At the top of a drone's mast, a spinning hub turns on a bearing and a fixed plate sits higher up. We need the piece between them, ten a year.

It slides over the mast's 11.98 mm journal. It stands on the bearing's inner ring, 12 mm inside and 15.8 mm outside, and must not touch the outer ring, which starts at 16.4 mm. The plate's underside is 50.25 mm above the ring's top face. This distance decides whether the nut above clamps the plate, so it has to hold within 0.1 mm. The nut presses everything together with about 5 kN.

The hub turns at 180 rpm round your piece. Its bore is 18 mm, and its top is 10 mm above the ring's face. If the hub creeps upward off its bearing, your piece must stop it within 2 mm.

The piece is a sleeve 50.25 mm long, turned from 6061 bar. Its length is held within a band of 0.1 mm, because the clamping of the plate depends on it.

The bore is 12.2 mm, free on the journal. The lower nose is 15.5 mm across, so it bears on the inner ring only and clears the hub's bore by 1.25 mm all round. The smallest area is at its foot, inside a 0.3 mm chamfer: 5,000 N over 60 mm² is 83 MPa, safe for 6061-T6.

The nose is 11 mm long. Above it the sleeve steps out to 19 mm, wider than the hub's 18 mm bore. That shoulder runs 1 mm above the hub and catches it if it lifts.

At the top a flange, 28 mm across and 3 mm thick, spreads the clamping force under the plate.

Every surface is round about one axis, so the lathe makes the whole piece, and tumbling takes off the burrs.

The part in CadQuery (millimetres):

```python
"""Mast cap. Spaces the top plate from the top bearing's inner ring; its shoulder keeps the top hub from lifting off."""

import cadquery as cq

PLAY = 0.2
THIN_T = 1.5
BEARING_D = 12
BEARING_W = 6
CAGE_Z = 441
POLE_H = 409
TOP_PLATE_Z = CAGE_Z + POLE_H - THIN_T / 2
ARC_R = 380
ARC_Z = 434
SPIDER_T = 10
TOP_HUB_H = 11
COLLAR_D = 15.5
CAP_D, CAP_FLANGE_D, CAP_FLANGE_T, CAP_NOSE = 19, 28, 3, 11
HIGH_POLE_Z = ARC_Z + ARC_R
TOP_HUB_Z = HIGH_POLE_Z - SPIDER_T - TOP_HUB_H
CAP_L = TOP_PLATE_Z - TOP_HUB_Z - BEARING_W


def turned(points):
    """A round piece from its half section, as (radius, z)."""
    return cq.Workplane("XZ").polyline(points).close().revolve(360, (0, 0), (0, 1))


bore = (BEARING_D + PLAY) / 2
cap = turned([(bore + 0.3, 0), (COLLAR_D / 2, 0), (COLLAR_D / 2, CAP_NOSE), (CAP_D / 2, CAP_NOSE), (CAP_D / 2, CAP_L - CAP_FLANGE_T),
              (CAP_FLANGE_D / 2, CAP_L - CAP_FLANGE_T), (CAP_FLANGE_D / 2, CAP_L), (bore, CAP_L), (bore, 0.3)])

result = cap
```
